This case carries a robot vacuum's motor, gears and wheel axle and swings about the motor's axis; x runs to the wheel, y to the tub's floor, z from the tub's motor-side face. It meets a 35.8 mm motor (face at z 27.5, 13 mm pilot, two M3 holes 25 apart), a saddle of radius 20.65 (z 0–2.8), a 9 × 4 mm bush at (57.6, 0, 18.4), pins of 2, 2 and 3 mm at (12.33, 5.49), (29.41, 6.34) and (45.12, 11.24), a cover at z 32.5, a 17.7 N spring at (−10.1, 25.2, 30.4) behind the floor's 5.4 mm slot, which a notch 4 mm long and 10.4 mm wide broadens right below the pivot, and a switch lever at (−17.4, −4.5, 32.5). The wheel, with a 56.8 mm opening to z 22.2 amid dust and hair, bears at z 13.2 and puts 135 N on the bush; the loose arm must stay in its open saddle, and 300,000 are made yearly.

Motor, pins and axle must keep their centre distances, so one ABS moulding holds them all.

- The motor's sleeve is also the pivot: about 20.5 mm in outer radius, with up to 0.2 mm of play a side in the saddle. A rib just inside the tub's wall stops it endways on that side; a shoulder on the cover does so on the other.
- The sleeve's end plate, 1.8 mm thick, takes the motor's pilot and screws and is the gearbox's floor.
- Toward the wheel that floor sinks into a well, which brings the bush close to the tread. The bush still takes 135 N.
- A disc 55 mm across nests in the wheel's opening with a 0.9 mm gap against hair. A recess round the axle holds a felt ring.
- The spring's lever has a crossbar 9.6 mm long, which goes in through the slot's notch at half swing. Away from the notch it cannot pass the 5.4 mm slot and so keeps the arm in; the spring draws the loose arm to full drop, where the bar lies 7 mm from the notch's middle.
- A small finger works the switch.
- The rim is stepped, so that the cover's joint overlaps.

CAD program (CadQuery, mm):

```python
"""Gear case."""

import cadquery as cq
from math import acos, atan2, copysign, cos, degrees, dist, hypot, radians, sin, tan

PIVOT_Z = 29
ARM_LENGTH = 57.6
ARM_ANGLE = 42                      # at full drop, above the tub's length
SWING = 32.5                        # to full bump
DRAFT = 1
FINE_DRAFT = 0.7
GEAR_BAY_Z = 6.8
SLOT_TO = 13
HOOK_GAP_Z = (2.2, 4.8)
CASE_WALL = 2
MOUTH_Z = -0.7
PLATE_Z = 27.5
PLATE_TOP = 29.3
SEAM_Z = 32.5
SLEEVE_R, SLEEVE_BORE_R = 20.5, 18.7
RIB_R, RIB_Z, RIB_ARC = 21.7, (3.3, 4.5), (134, 180)            # arcs: start, sweep
NOTCH_ARC, NOTCH_DEPTH = (117, 104), 1.5
RELIEF_ARC, RELIEF_R, RELIEF_DEPTH = (-41, 70), 19.4, 2.8
GUARD_R, GUARD_Z = 27.5, (20.4, 22)
WELL_R = GUARD_R + 0.2
NOSE_R = 18.2
HEEL = (49.5, 13, 14)               # the round that lands on the tub's pad
OUTLINE = [(ARM_LENGTH, 0, NOSE_R), (72.6, 17.9, -5), (58.2, 15.2, 8), HEEL, (12.8, 7.4, 14.4), (-1, 14.5, 4.6),
           (0, 0, 8.8), (6.4, -10.6, 5), (23.6, -26.3, -15)]    # circles that the wall runs round: x, y, radius
SEAM_LIP = 0.95
SEAM_LIP_HEIGHT = 1.2
SEAM_PLAY = 0.1
SCREWS = [(45.9, -11.8), (62.2, 15.1), (14.5, -9), (-1, 14.5)]
SCREW_PILOT = 1.8
SCREW_BOSS_R, SCREW_TIES = 2.9, [-100, 12, -72, 145]              # the way from each boss to the wall that it joins
LEVER_Z = (28.8, 32)
LEVER_SEAT_X, LEVER_TOE_X = 10.4, 8.2
LEVER = [(1, 14, 0.4), (9.6, 11, 0.4), (SLOT_TO, 19, 3), (SLOT_TO, 28.7, 1.5), (LEVER_TOE_X, 28.7, 0.6), (LEVER_TOE_X, PIVOT_Z - HOOK_GAP_Z[0], 0.4),
         (LEVER_SEAT_X, PIVOT_Z - HOOK_GAP_Z[0], 0.4), (LEVER_SEAT_X, PIVOT_Z - HOOK_GAP_Z[1], 0.4), (6.2, 24, 1), (3, 22.2, 1)]   # along the tub, below the pivot
KEEPER_R = 1.6
KEEPER_Z = (25.7, 35.3)
KEEPER_GAP = 0.2
FINGER_R, FINGER_TO = 1.3, 34.6     # works the drop switch
MESHES = [(0.5, 13, 41), (0.6, 15, 42), (0.7, 13, 34), (0.8, 12, 30)]
FIRST_PIN_ANGLE, THIRD_PIN_ANGLE = 24, 138
OUTPUT_Z = (23.4, 31.4)
MIDDLE_Z, UPPER_Z = (32.4, 36.4), (37.4, 40.4)                  # the wheels turn on three levels, 1 apart
GEAR_Z = [(40.6, MIDDLE_Z[1], 33.4), (32, *UPPER_Z), (24.4, *MIDDLE_Z)]     # pinion's end, the wheel's face on that side, its other face
GEAR_HUB_RISE = 0.2
GEAR_END_PLAY = 0.15
PINS = [(2, 28.8, 14), (2, 28.4, 14), (3, 18.4, 24)]            # diameter, foot, length
PIN_GRIP = 0.03
PIN_BOSS_WALL = 1.3
AXLE_END_TO = 13.5
BUSH_LENGTH = 4
BUSH_SEAT, BUSH_GRIP = 8.92, 2.5
WASHER_THICK = 1
FELT_D = 11
FELT_GAP = 2.2
FELT_RECESS = 1.4
AXLE_BOSS_R, AXLE_PASS = 6.9, 6
MOTOR_BOSS_D = 13
MOTOR_SCREW_R = 12.5
MOTOR_SCREW_ANGLE = -14
MOTOR_SCREW_D = 3
SWITCH_HINGE, SWITCH_LEVER = (-20.4, 17.3), (7.5, 1.2, 2.4)     # x, z; length, thickness, width
LEVER_PRESSED = 18
FINGER_REACH = 5.3                                              # along the lever, at full drop
WHEEL_AT = (ARM_LENGTH, 0)
CENTRES = [m * (a + b) / 2 for m, a, b in MESHES]
CASE_BUSH_Z = OUTPUT_Z[0] - WASHER_THICK - BUSH_LENGTH
GEAR_ENDS = [sorted((z0, z2 + copysign(GEAR_HUB_RISE, z2 - z0))) for z0, z1, z2 in GEAR_Z]


def polar(r, angle, at=(0, 0)):
    return (at[0] + r * cos(radians(angle)), at[1] + r * sin(radians(angle)))


def bearing(a, b):
    return degrees(atan2(b[1] - a[1], b[0] - a[0]))


def slope(angle):
    return tan(radians(angle))


def gear_axes():
    """Motor, three pins and axle; the middle pin lies where its two centre distances meet."""
    first, third = polar(CENTRES[0], FIRST_PIN_ANGLE), polar(CENTRES[3], THIRD_PIN_ANGLE, WHEEL_AT)
    span = dist(first, third)
    turn = degrees(acos((CENTRES[1] ** 2 + span ** 2 - CENTRES[2] ** 2) / (2 * CENTRES[1] * span)))
    return [(0, 0), first, polar(CENTRES[1], bearing(first, third) - turn, first), third, WHEEL_AT]


AXES = gear_axes()
MOTOR_SCREWS = [polar(MOTOR_SCREW_R, MOTOR_SCREW_ANGLE + k) for k in (0, 180)]
KEEPER_DEPTH = PIVOT_Z - GEAR_BAY_Z + KEEPER_GAP + KEEPER_R         # below the pivot, at both ends of the swing
KEEPER_AT = polar(KEEPER_DEPTH / cos(radians(SWING / 2)), 90 + ARM_ANGLE - SWING / 2)
FINGER_AT = polar(FINGER_R + SWITCH_LEVER[1] / 2, LEVER_PRESSED + 90, polar(FINGER_REACH, LEVER_PRESSED, SWITCH_HINGE))     # the tub's x, z


def belt(circles, z=0, inset=0):
    """A wire that runs anticlockwise round circles (x, y, r) like a belt; a negative r is hollow."""
    circles = [(x, y, r - inset) for x, y, r in circles]
    ways = [bearing(a, b) - degrees(acos((a[2] - b[2]) / dist(a[:2], b[:2]))) for a, b in zip(circles, circles[1:] + circles[:1])]
    path = cq.Workplane("XY", origin=(0, 0, z)).moveTo(*polar(circles[0][2], ways[-1], circles[0]))
    for k, c in enumerate(circles):
        sweep = (ways[k] - ways[k - 1] + 180) % 360 - 180
        sweep += 360 * (c[2] > 0 > sweep)
        if k:
            path = path.lineTo(*polar(c[2], ways[k - 1], c))
        path = path.threePointArc(polar(c[2], ways[k - 1] + sweep / 2, c), polar(c[2], ways[k], c))
    return path.close()


def rounded(corners):
    """The circles of an anticlockwise polygon with rounded corners (x, y, r)."""
    circles = []
    for a, b, c in zip(corners[-1:] + corners, corners, corners[1:] + corners[:1]):
        turn = (bearing(b, c) - bearing(a, b) + 180) % 360 - 180
        r = b[2] if turn > 0 else -b[2]
        circles.append((*polar(r / cos(radians(turn / 2)), bearing(a, b) + turn / 2 + 90, b), r))
    return circles


def turned(circles, angle, at=(0, 0)):
    return [(*polar(hypot(x, y), bearing((0, 0), (x, y)) + angle, at), r) for x, y, r in circles]


def drafted(circles, z0, z1, inset=0, draft=DRAFT):
    """A loft that narrows from z0 to z1 by its draft."""
    root, tip = belt(circles, z0, inset), belt(circles, z1, inset + abs(z1 - z0) * slope(draft))
    return cq.Workplane(obj=cq.Solid.makeLoft([root.val(), tip.val()], True))


def revolved(points, arc=(0, 360)):
    """A half section (r, z), revolved about z."""
    return (cq.Workplane("XZ").polyline(points).close()
            .revolve(arc[1], (0, 0, 0), (0, 1, 0))
            .rotate((0, 0, 0), (0, 0, 1), arc[0]))


def post(at, r, z0, z1, draft=DRAFT):
    """A round boss or core pin, r at its root z0, that narrows toward z1."""
    height, root, way = abs(z1 - z0), cq.Vector(*at, z0), cq.Vector(0, 0, copysign(1, z1 - z0))
    if draft:
        return cq.Solid.makeCone(r, r - height * slope(draft), height, root, way)
    return cq.Solid.makeCylinder(r, height, root, way)


def lead_in(at, r, z, way, size=0.3):
    """The chamfer at the mouth of a hole of radius r that runs from z along way."""
    return cq.Solid.makeCone(r + size, r - 0.2, size + 0.2, cq.Vector(*at, z), cq.Vector(0, 0, way))


def sector(r0, r1, z0, z1, arc):
    return revolved([(r0, z0), (r1, z0), (r1, z1), (r0, z1)], arc)


def lever_circles():
    return turned(rounded(LEVER), ARM_ANGLE)


def bush_seat(floor, mouth):
    """Straight where it grips the bush, and drafted from there to its chamfered mouth."""
    way, r = 1 if mouth > floor else -1, BUSH_SEAT / 2
    profile = [(0, floor), (r, floor), (r, floor + way * BUSH_GRIP), (r + 0.1, mouth - way * 0.3), (r + 0.4, mouth), (0, mouth)]
    return revolved(profile).translate((*WHEEL_AT, 0))


def screw_bosses(screws, z0, z1, more=0):
    """Bosses that run into the gearbox's wall, from their roots at z0 to z1."""
    lobe = [(0, 0, SCREW_BOSS_R), (4.5, -SCREW_BOSS_R, 0.5), (4.5, SCREW_BOSS_R, 0.5)]
    bosses = cq.Workplane("XY")
    for k in screws:
        bosses = bosses.union(drafted(turned(lobe, SCREW_TIES[k], SCREWS[k]), z0, z1, -more, FINE_DRAFT), clean=False)
    within = belt(OUTLINE, min(z0, z1), CASE_WALL - SEAM_LIP - SEAM_PLAY - 0.2 - more).extrude(abs(z1 - z0))
    return bosses.intersect(within, clean=False)


def make_gear_case():
    grow = lambda z: (SEAM_Z - z) * slope(DRAFT)
    # gearbox walls on the sleeve's end plate, and the well that reaches into the wheel
    case = (
        drafted(OUTLINE, GUARD_Z[1], SEAM_Z, -grow(GUARD_Z[1]))
        .intersect(post(WHEEL_AT, WELL_R + 0.1, PLATE_Z, GUARD_Z[1]), clean=False)
        .union(drafted(OUTLINE, PLATE_Z, SEAM_Z, -grow(PLATE_Z)), clean=False)
        .union(post(WHEEL_AT, GUARD_R, *GUARD_Z, 0), clean=False)
    )
    # motor sleeve: behind its rib it narrows toward the plate, under the gearbox it widens
    flare = (PLATE_TOP - RIB_Z[1]) * slope(FINE_DRAFT)
    wider = [(SLEEVE_BORE_R, RIB_Z[1]), (SLEEVE_R + 0.05, RIB_Z[1]), (SLEEVE_R + flare, PLATE_TOP), (SLEEVE_BORE_R, PLATE_TOP)]
    case = (
        case.union(post((0, 0), SLEEVE_R, RIB_Z[1], MOUTH_Z, FINE_DRAFT), clean=False)
        .union(post((0, 0), SLEEVE_R, RIB_Z[1], PLATE_TOP, FINE_DRAFT), clean=False)
        .union(revolved(wider, (sum(RIB_ARC), 360 - RIB_ARC[1])), clean=False)
        .union(sector(SLEEVE_BORE_R, RIB_R, *RIB_Z, RIB_ARC), clean=False)
    )
    # spring lever with its keeper, switch finger, and the lip of the stepped joint
    case = case.union(drafted(lever_circles(), *LEVER_Z), clean=False)
    for end in KEEPER_Z:
        case = case.union(post(KEEPER_AT, KEEPER_R, LEVER_Z[0], end, FINE_DRAFT), clean=False)
    (*finger, r), = turned([(FINGER_AT[0], PIVOT_Z - FINGER_AT[1], FINGER_R)], ARM_ANGLE)
    case = (
        case.union(post(finger, r, PLATE_TOP, FINGER_TO, FINE_DRAFT), clean=False)
        .union(belt(OUTLINE, SEAM_Z, CASE_WALL - SEAM_LIP).extrude(SEAM_LIP_HEIGHT), clean=False)
    )
    # gear room, with its screw bosses standing
    room = (
        drafted(OUTLINE, SEAM_Z + SEAM_LIP_HEIGHT, GUARD_Z[1], CASE_WALL)
        .intersect(post(WHEEL_AT, WELL_R - 1.7, PLATE_TOP, GUARD_Z[1]), clean=False)
        .union(drafted(OUTLINE, SEAM_Z + SEAM_LIP_HEIGHT, PLATE_TOP, CASE_WALL), clean=False)
    )
    case = (
        case.cut(room, clean=False)
        .union(screw_bosses((0, 1), GUARD_Z[1], SEAM_Z), clean=False)
        .union(screw_bosses((2, 3), PLATE_TOP, SEAM_Z), clean=False)
        .cut(screw_bosses(range(len(SCREWS)), SEAM_Z + SEAM_LIP_HEIGHT, SEAM_Z, SEAM_PLAY), clean=False)
    )
    for at in SCREWS:
        pilot_end = GUARD_Z[1] + 2 if dist(at, WHEEL_AT) < WELL_R else PLATE_Z
        case = case.cut(post(at, SCREW_PILOT / 2, SEAM_Z, pilot_end, FINE_DRAFT), clean=False)
    # seats of the three gear pins
    for at, (d, foot, length), ends, floor in zip(AXES[1:], PINS, GEAR_ENDS, (PLATE_TOP, PLATE_TOP, GUARD_Z[1])):
        top, boss, seat = ends[0] - GEAR_END_PLAY, d / 2 + PIN_BOSS_WALL + 0.2, (d - PIN_GRIP) / 2
        case = case.union(post(at, boss, floor, top), clean=False)
        if foot < floor - 1:
            case = case.union(post(at, boss, floor, foot - 1.2), clean=False)
        case = case.cut(post(at, seat, top, foot, 0), clean=False).cut(lead_in(at, seat, top, -1), clean=False)
    # axle boss: bush from inside, felt from outside
    felt_top = AXLE_END_TO + FELT_GAP
    case = (
        case.union(post(WHEEL_AT, AXLE_BOSS_R, GUARD_Z[0], felt_top - FELT_RECESS), clean=False)
        .cut(bush_seat(CASE_BUSH_Z, GUARD_Z[1]), clean=False)
        .cut(post(WHEEL_AT, AXLE_PASS / 2, CASE_BUSH_Z, felt_top, 0), clean=False)
        .cut(post(WHEEL_AT, FELT_D / 2, felt_top, felt_top - FELT_RECESS, 0), clean=False)
    )
    # motor room, wire notch, relief, and the motor's pilot and screw holes
    case = (
        case.cut(post((0, 0), SLEEVE_BORE_R, MOUTH_Z, PLATE_Z, FINE_DRAFT), clean=False)
        .cut(sector(SLEEVE_BORE_R - 1, RIB_R, MOUTH_Z, MOUTH_Z + NOTCH_DEPTH, NOTCH_ARC), clean=False)
        .cut(sector(SLEEVE_BORE_R - 1, RELIEF_R, MOUTH_Z, MOUTH_Z + RELIEF_DEPTH, RELIEF_ARC), clean=False)
        .cut(lead_in((0, 0), MOTOR_BOSS_D / 2 + 0.06, PLATE_Z, 1), clean=False)
        .cut(post((0, 0), MOTOR_BOSS_D / 2 + 0.06, PLATE_Z, PLATE_TOP, 0), clean=False)
    )
    for at in MOTOR_SCREWS:
        case = case.cut(post(at, MOTOR_SCREW_D / 2 + 0.2, PLATE_Z, PLATE_TOP, 0), clean=False)
    return case


result = make_gear_case()
```
